Needed: 150 a year, one for each survey drone. This is the foremost cross-frame of the fuselage, with its front face 96 mm behind the nose. It keeps the thin shell in shape there and carries the front end of an equipment deck. With heights from the ground, the shell's inside at this place is an oval about 126 mm wide and 127 mm high, from 206 to 333 mm. The deck is 3 mm thick with its underside at 238 mm, and ends in two tenons 24 mm wide, centred 20 mm either side of the middle. A seam tape, 20 mm wide and 0.4 mm thick, runs along the bottom of the shell. Two airspeed hoses and two antenna leads pass through near the middle. Two flat antennas, up to 79 x 10 mm, stand upright on the front face, centred 40 mm either side at 272 mm. A compass sits 30 mm behind. The deck's gear weighs 63 g.

The load is small: 63 g at 3.8 g is 2.3 N. What settles the material is the company the frame keeps. Antennas are stuck to it and a compass sits close behind, so carbon and metal are out. Plywood 3 mm thick is stiff enough to hold the shell round, and it is routed to shape without a mould.

At its front face the outline stands 0.1 mm inside the shell for the bond line. The shell widens aft and the frame's edge is cut square, so at the rear face the gap grows to between 1 and 1.5 mm, and a thickened adhesive must fill it. A 66 mm eye, centred at 282 mm, passes hoses and leads and saves weight. Its edge is 33 mm from the middle, so an antenna 10 mm wide centred at 40 mm still lies wholly on wood, with 2 mm to spare.

Two mortises, 24.2 x 3.2 mm, take the deck's tenons with 0.2 mm of play and set its height. The router leaves their corners round, so these are filed square before the tenons go in. Nearly 9 mm of wood remains between them and the eye. At the bottom a shallow notch 21.6 mm wide lets the seam tape run through unbroken.

The model, in build123d:

```python
"""Nose frame, drawn flat: x to port, y up from the ground, z forward from the middle of its thickness."""

import math
from bisect import bisect
from build123d import *

HULL_WALL = 1.3
BOND = 0.1  # between a shell and what is bonded into it
SLOT_PLAY = 0.2  # of a tenon in its slot
PLY = 3
TAPE = 20
TAPE_T = 0.4
FUSELAGE = [(4, 9, 246, 255, 264, 2), (20, 23, 236, 258, 282, 2.1), (50, 42, 222, 263, 306, 2.2), (100, 66, 203, 268, 336, 2.2),
            (200, 97, 177, 274, 372, 2.2), (300, 113, 163, 276, 390, 2.2), (420, 120, 155, 276, 398, 2.2), (560, 120, 154, 276, 397, 2.2),
            (700, 112, 162, 276, 389, 2.2), (850, 96, 179, 277, 375, 2.2), (1000, 77, 198, 280, 362, 2.2), (1200, 52, 222, 285, 347, 2.2)]
NOSE_FRAME_Y = 96
NOSE_DECK_Z = 238
TENON = 24
NOSE_TENONS = (-20, 20)


def sin(angle):
    return math.sin(math.radians(angle))


def cos(angle):
    return math.cos(math.radians(angle))


def spread(a, b, count):
    return [a + (b - a) * k / (count - 1) for k in range(count)]


def through(rows, s):
    """The row at station s, on curves that pass through the given rows and never overshoot them."""
    k = min(max(bisect([r[0] for r in rows], s) - 1, 0), len(rows) - 2)
    rate = lambda i: [(v - u) / (rows[i + 1][0] - rows[i][0]) for u, v in zip(rows[i][1:], rows[i + 1][1:])]
    slope = lambda i: [2 * p * q / (p + q) if p * q > 0 else 0 for p, q in zip(rate(max(i - 1, 0)), rate(min(i, len(rows) - 2)))]
    h = rows[k + 1][0] - rows[k][0]
    t = (s - rows[k][0]) / h
    if not 0 <= t <= 1:
        return [a + t * h * p for a, p in zip(rows[k][1:], rate(k))]
    return [(1 + 2 * t) * (1 - t) ** 2 * a + t * (1 - t) ** 2 * h * p + t * t * (3 - 2 * t) * b + t * t * (t - 1) * h * q
            for a, b, p, q in zip(rows[k][1:], rows[k + 1][1:], slope(k), slope(k + 1))]


def oval_point(y, row, turn):
    w, z0, mid, z1, n = row
    r = (abs(cos(turn)) ** n + abs(sin(turn)) ** n) ** (-1 / n)
    return Vector(w * r * cos(turn), y, mid + (z1 - mid if sin(turn) > 0 else mid - z0) * r * sin(turn))


def hull_normal(rows, y, turn):
    at = lambda s, t: oval_point(s, through(rows, s), t)
    return (at(y + 0.5, turn) - at(y - 0.5, turn)).cross(at(y, turn + 0.1) - at(y, turn - 0.1)).normalized()


def hull_point(rows, y, turn, wall=0.0):
    """A point of a hull's section at y, turn degrees from port over the top, wall below the outside."""
    normal = hull_normal(rows, y, turn)
    across = Vector(normal.X, 0, normal.Z)
    return oval_point(y, through(rows, y), turn) - across * (wall / across.length ** 2)


def oval(point):
    """A section's wire from its points by angle: an upper and a lower curve."""
    halves = []
    for start, up in ((0, 1), (180, -1)):
        points = [point(start + turn) for turn in spread(0, 180, 19)]
        ways = [Vector(0, 0, up) * (points[1] - points[0]).length, Vector(0, 0, -up) * (points[-1] - points[-2]).length]
        halves.append(Edge.make_spline(points, ways, parameters=list(range(19)), scale=False))
    return Wire(halves)


def frame_outline(rows, y, t, inset=HULL_WALL + BOND):
    """What fits into a hull from y to y + t, in x and z."""
    def point(turn):
        p = min((hull_point(rows, s, turn, inset) for s in (y, y + t)), key=lambda p: p.X * cos(turn) + p.Z * sin(turn))
        return Vector(p.X, 0, p.Z)
    return Plane.XZ.to_local_coords(Face(oval(point)))


def outline(points, r=0.0):
    face = Face(Wire.make_polygon([Vector(p) for p in points]))
    return face.fillet_2d(r, face.vertices()) if r else face


def window(x, y, r=0.0):
    return outline([(x[0], y[0]), (x[1], y[0]), (x[1], y[1]), (x[0], y[1])], r)


def about(centre, size):
    return (centre - size / 2, centre + size / 2)


def disc(at, d):
    return Face(Wire.make_circle(d / 2, Plane((*at, 0))))


def mortises(places, z, t=PLY):
    return [window(about(x, TENON + SLOT_PLAY), about(z + t / 2, t + SLOT_PLAY)) for x in places]


def tape_notch(y, turn):
    """In a frame's edge, where the joining tape runs through."""
    z = hull_point(FUSELAGE, y, turn).Z
    return window(about(0, TAPE + 1.6), about(z, 30)) - frame_outline(FUSELAGE, y, PLY, HULL_WALL + 2 * BOND + TAPE_T)


shape = frame_outline(FUSELAGE, NOSE_FRAME_Y, PLY)
t = PLY
holes = [*mortises(NOSE_TENONS, NOSE_DECK_Z), disc((0, 282), 66), tape_notch(NOSE_FRAME_Y, 270)]
tabs = ()

with BuildPart() as piece:
    with BuildSketch():
        add(shape)
        for tab in tabs:
            add(tab)
        for hole in holes:
            add(hole, mode=Mode.SUBTRACT)
    extrude(amount=t / 2, both=True)

result = piece.part
```
